- Passes the clamping force of a locknut to the inner rings of a ball screw's thrust bearings.
- Datum: the end face of the nearest inner ring. The nut's face is 12.0 mm from it.
- Runs on a 17 mm ground journal and turns with it at up to 3,000 rpm.
- The inner ring's face is about 25 mm in outside diameter; the nut's is 28 mm.
- A fixed ring with a 31 mm bore surrounds it.
- Axial load: 0.5 kN of bearing preload, plus up to 10 kN when the cylinder is stopped by its end buffer.
- The two ends must not tilt the rings.
- Greased, enclosed. 180 a year.

This ring only has to be square and stiff, so I turn it from free-cutting steel bar and part it off 0.2 mm too long. A parted face isn't true enough to clamp a bearing, so both ends are then ground to length, parallel within 0.005 mm. The bore is 17.1 mm, an easy slide on the journal, because the end faces do the aligning. A 0.5 mm chamfer at each end of the bore leads it over the locknut's thread and keeps burrs off the end faces.

The outside is 24 mm. That stays within the inner ring's face, so it can't touch the seal or the outer ring, and it leaves 3.5 mm all round to the fixed ring. The face outside the chamfer is 195 mm², so 10.5 kN presses with 54 MPa, which plain steel carries without hardening.

The part in OpenSCAD (millimetres):

```openscad
// Spacer.

$fn = 96;

EDGE = 0.5;  // lead-in chamfer
THRUST_BEARING = [17, 40, 12];
RETAINER_L = 11.5;
SPACER_D = 24;
SHIM = [32, 39.8, 0.53];
SHIM_PROUD = 0.03;
SPACER_L = RETAINER_L + SHIM[2] - SHIM_PROUD;

// An inside diameter with a chamfer at both ends.
function bore(d, z0, z1, edge = EDGE) =
    [[d + 2 * edge, z0], [d, z0 + edge], [d, z1 - edge], [d + 2 * edge, z1]];

function neck(d, z0, z1) = [[d, z0], [d, z1]];

// A plain turned piece; both profiles rise along z.
module turned(outside, inside) {
    points = concat(outside, [for (i = [len(inside) - 1 : -1 : 0]) inside[i]]);
    rotate_extrude()
        polygon([for (p = points) [p[0] / 2, p[1]]]);
}

turned(neck(SPACER_D, 0, SPACER_L), bore(THRUST_BEARING[0] + 0.1, 0, SPACER_L));
```
